Under a pile of contact springs and bakelite insulators, something has to spread the pull of four M2.5 screws. The insulators are 32 mm wide and 20 mm deep. The screws stand 10 mm either side of the centre line, 4 and 16 mm behind the front edge, each inside an insulating sleeve of 4 mm outside diameter that must not slip out downwards. Spring washers and nuts sit below. When the switch is thrown, two springs in line with the screws each press on the front edge with about 50 N. The pile must stay tight for years in a dry room. 4,000 are needed a year.

Bakelite cracks under small nuts, so a metal plate goes between. Brass sheet needs no plating indoors, and the plate is simply cut to outline and tumbled.

It has the insulators' outline, 32 × 20 mm with 1.5 mm corner radii, so it supports them right to the front edge, where the springs press. That edge overhangs the front screws by 4 mm: 2 × 50 N × 4 mm on the 26 mm of width left beside the holes, 1.5 mm thick, gives 400 / 9.8 mm³ = 41 MPa. The plate stays flat.

The four holes are 2.9 mm: free for the screws, but smaller than the 4 mm sleeves, which therefore rest on the plate and can't drop out.

The model, in CadQuery:

```python
"""Stack clamp."""

import cadquery as cq

CLEAR = {2: 2.4, 2.5: 2.9, 3: 3.4, 4: 4.5}
FRAME_T = 1.5
STACK_L = 20
STACK_W = 32
POLE_X = 10
STACK_HOLES = (4, 16)
STACK_SCREWS = [(x, y) for x in (-POLE_X, POLE_X) for y in STACK_HOLES]
thickness = FRAME_T
hole = CLEAR[2.5]

plate = (
    cq.Workplane("XY")
    .center(0, STACK_L / 2)
    .rect(STACK_W, STACK_L)
    .extrude(thickness)
    .edges("|Z")
    .fillet(1.5)
)

result = (
    plate.faces(">Z")
    .workplane(origin=(0, 0, 0))
    .pushPoints(STACK_SCREWS)
    .hole(hole)
)
```
